The wheel in question turns a surveying instrument about its vertical axis, driven by a small steel worm.

- Worm: single start, right-handed, module 0.4, pitch diameter 7 mm, pressure angle 20°. It turns at 1,500 rpm when the instrument turns at 45°/s.
- The worm's axis may lie up to 45 mm from the wheel's.
- A spring presses the worm in, so the mesh needs no backlash.
- The wheel sits on a 30 mm shaft seat between two friction washers, 30.2 mm inside and 40 mm outside, pressed together with 70 N. It must be able to slip there at 0.6 N m without scoring. The washers' faces are 4 mm apart.
- At assembly it enters the worm along its own axis, while being turned.
- Greased, enclosed, -20 to 50 °C. 2,000 a year.

1,500 rpm at the worm and 7.5 rpm at the wheel give 200 teeth. The worm's lead angle is asin(0.4 / 7) = 3.28°, so the teeth slant by the same angle. The pitch diameter becomes 80.1 mm and the worm's axis lies 43.6 mm out, inside the limit.

I choose phosphor bronze because it runs well against both a steel worm and the friction washers. When the wheel slips, a tooth carries 0.6 N m / 40 mm = 15 N. A straight tooth touches the worm at one point, so only a width of about twice its height of 0.9 mm carries that load, not the full 4 mm. Its root sees 15 / (1.8 x 0.4 x 0.48) = 43 MPa, and even soft phosphor bronze yields only above 100 MPa, so size is no problem.

The teeth are hobbed straight across the rim at the helix angle, not hollowed to wrap the worm. A hollowed rim could not slide in along its axis. The wheel is a plain flat ring 4 mm thick, since both faces serve as clutch faces. Its bore is 30.04 mm, free to turn on the seat, with 0.3 mm chamfers.

CAD program (CadQuery, mm):

```python
"""Azimuth wheel."""

import math
import cadquery as cq

SIDES = (1, -1)


def tan(degrees):
    return math.tan(math.radians(degrees))


def polar(radius, degrees):
    return radius * math.cos(math.radians(degrees)), radius * math.sin(math.radians(degrees))


WORM_M = 0.4
WORM_D = 7
WORM_BACKLASH = 0
WORM_ANGLE = math.degrees(math.asin(WORM_M / WORM_D))  # the worm's lead and the wheels' helix, both right-handed
WHEEL_M = WORM_M / math.cos(math.radians(WORM_ANGLE))  # in the wheel's plane
AZIMUTH_TEETH = 200
WHEEL_T = 4
CLUTCH_D = 30


def teeth(module, count, backlash):
    """The outline of an involute gear, 20 degrees, with a tooth on +X."""
    pitch = module * count / 2
    base, tip, root = pitch * math.cos(math.radians(20)), pitch + module, pitch - 1.25 * module

    def involute(r):
        a = math.acos(min(base / r, 1))
        return math.tan(a) - a

    def half(r):
        return math.degrees((math.pi * module / 2 - backlash) / (2 * pitch) + involute(pitch) - involute(r))

    points = []
    for k in range(count):
        for r, side in ((root, -1), (tip, -1), (tip, 1), (root, 1)):
            points.append(cq.Vector(*polar(r, 360 * k / count + side * half(r)), 0))
    return cq.Wire.makePolygon(points, close=True)


def wheel_lead(count):
    return math.pi * WHEEL_M * count / tan(WORM_ANGLE)


def worm_wheel(count):
    """Its teeth slant by the worm's lead."""
    outline, twist = teeth(WHEEL_M, count, WORM_BACKLASH), 360 * WHEEL_T / wheel_lead(count)
    sections = [
        outline.moved(cq.Location(cq.Vector(0, 0, s * WHEEL_T / 2), cq.Vector(0, 0, 1), s * twist / 2))
        for s in SIDES
    ]
    blank = cq.Workplane(obj=cq.Solid.makeLoft(sections, True))
    bore = CLUTCH_D / 2 + 0.02
    hole = (
        cq.Workplane("XZ")
        .polyline([
            (0, -WHEEL_T / 2),
            (bore + 0.3, -WHEEL_T / 2),
            (bore, 0.3 - WHEEL_T / 2),
            (bore, WHEEL_T / 2 - 0.3),
            (bore + 0.3, WHEEL_T / 2),
            (0, WHEEL_T / 2),
        ])
        .close()
        .revolve(360, (0, 0, 0), (0, 1, 0))
    )
    return blank.cut(hole)


result = worm_wheel(AZIMUTH_TEETH)
```
